This is the right-hand wall of a doll's desk, 300 a year, for heated rooms that are damp in summer. Measure from the desk's centre plane, its front plane and the floor. The outer face is at 58 mm and is in view; drawer guides are glued to the inner face at 55 mm. Six boards, 2 mm thick with their grain running across the desk, end at 56 mm; their undersides are at heights 13, 35, 57, 79, 89 and 144 mm. The board at 89 mm can be pushed up with 16 N. A 1.5 mm back panel lies 48.5 to 50 mm behind the front plane and reaches 55.7 mm. A stile covers the wall's front edge, 4 mm behind the front plane. The desk's top has its underside at 161 mm, with a housing 1 mm deep for this wall. A 1 mm plinth strip is glued outside, up to 13 mm.

The wall is 3 mm cherry, 46 mm deep and 162 mm tall, so that its upper end fills the top's housing. The grain runs upright: the height stays constant, and the wall swells in depth together with the boards glued into it.

Six grooves, 1 mm deep and 2.1 mm wide, locate the boards with 0.1 mm for glue and leave 2 mm of wood behind them. The 16 N push bears on about 43 mm² of groove wall, or 0.4 MPa. The grooves run right through to the front edge, because the stile hides them there and no round cutter end has to be squared. A rebate 1 mm deep and 1.5 mm wide takes the back panel.

The blank is sawn from thicknessed board, and all the cuts are on one face, so the router makes them in one set-up. The show faces are stained and varnished; the glue faces stay bare.

CAD program (CadQuery, mm):

```python
"""Right side. x = 0 is its inner face, 55 mm right of the desk's centre plane; y = 0 is the front plane and z = 0 the floor."""

import cadquery as cq

DEPTH = 50
STILE_T = 4
SIDE_T = 3
BACK_T = 1.5
DIVIDER_T = 2
HOUSING = 1  # depth of every groove and rebate
GLUE_GAP = 0.1
TIER_H, FALL_TIER_H, TOP_TIER_H = 20, 63, 15
TIERS = 3
PLINTH_H = 13
INNER_D = DEPTH - BACK_T
TIER_Z = [PLINTH_H + DIVIDER_T + i * (TIER_H + DIVIDER_T) for i in range(TIERS)]
FALL_Z = TIER_Z[-1] + TIER_H + DIVIDER_T
TOP_TIER_Z = FALL_Z + FALL_TIER_H + DIVIDER_T
CASE_H = TOP_TIER_Z + TOP_TIER_H
DIVIDER_Z = [z - DIVIDER_T for z in (*TIER_Z, FALL_Z, TOP_TIER_Z)]
GROOVE_W = DIVIDER_T + GLUE_GAP
FALL_T = 5
HEEL = 7
PIVOT_Y, PIVOT_Z = STILE_T / 2, FALL_Z + HEEL
FALL_BACK = FALL_T - PIVOT_Y
SHELF_Z = PIVOT_Z + FALL_BACK - DIVIDER_T
GROOVE_Z = sorted([*DIVIDER_Z, SHELF_Z])
inward = -1

grooves = (
    cq.Workplane("YZ")
    .pushPoints([(0, z) for z in GROOVE_Z])
    .rect(DEPTH, GROOVE_W, centered=False)
    .extrude(-inward * HOUSING)
)
rebate = (
    cq.Workplane("YZ", origin=(0, INNER_D, 0))
    .rect(BACK_T, CASE_H + HOUSING, centered=False)
    .extrude(-inward * HOUSING)
)

piece = (
    cq.Workplane("YZ", origin=(0, STILE_T, 0))
    .rect(DEPTH - STILE_T, CASE_H + HOUSING, centered=False)
    .extrude(-inward * SIDE_T)
    .cut(grooves)
    .cut(rebate)
)

result = piece
```
